Each drive wheel of an indoor robot has a bright aluminium cover whose hub is open in the middle, so that a fitter can reach the wheel's central screw. That opening needs a removable closure that looks like part of the wheel.
- Hub's end: flat, 62 mm across to its outside, with a rounded edge.
- Opening: 32 mm.
- Fixing points: six pilot holes for 2.2 mm tapping screws on a 42 mm circle.
- Nothing loads it, but it is splashed with dirty water and wiped clean.
- The screw heads may show.
- Two wheels per robot, so 600 a year.

With no load to carry, the cap only has to cover, match and come off. A flat disc does that. I laser cut it from 1.5 mm aluminium 3003-H14 and polish it, to match the bright cover and resist splashes without paint.

It is 54 mm across. That overlaps the 32 mm opening by 11 mm all round and stays inside the hub's 62 mm outline, so nothing overhangs. Its rim does stand 1.5 mm proud of the hub's end, so its edges are broken by 0.3 mm before polishing, to spare the cloth and fingers that wipe it. The six holes are 2.4 mm for the 2.2 mm screws. They lie 5 mm outside the opening's edge and 6 mm inside the cap's own, so each screw has sound metal on both sides.

The model, in CadQuery:

```python
"""Hub cap."""

import cadquery as cq

COVER_T = 1.5
HUB_CAP = (54, 21, 32)

# A flat piece cut to its outline, with holes
result = (
    cq.Workplane("XY")
    .circle(HUB_CAP[0] / 2)
    .extrude(COVER_T)
    .faces(">Z")
    .workplane(origin=(0, 0, COVER_T))
    .polarArray(HUB_CAP[1], 0, 360, 6)
    .hole(2.4)
)
```
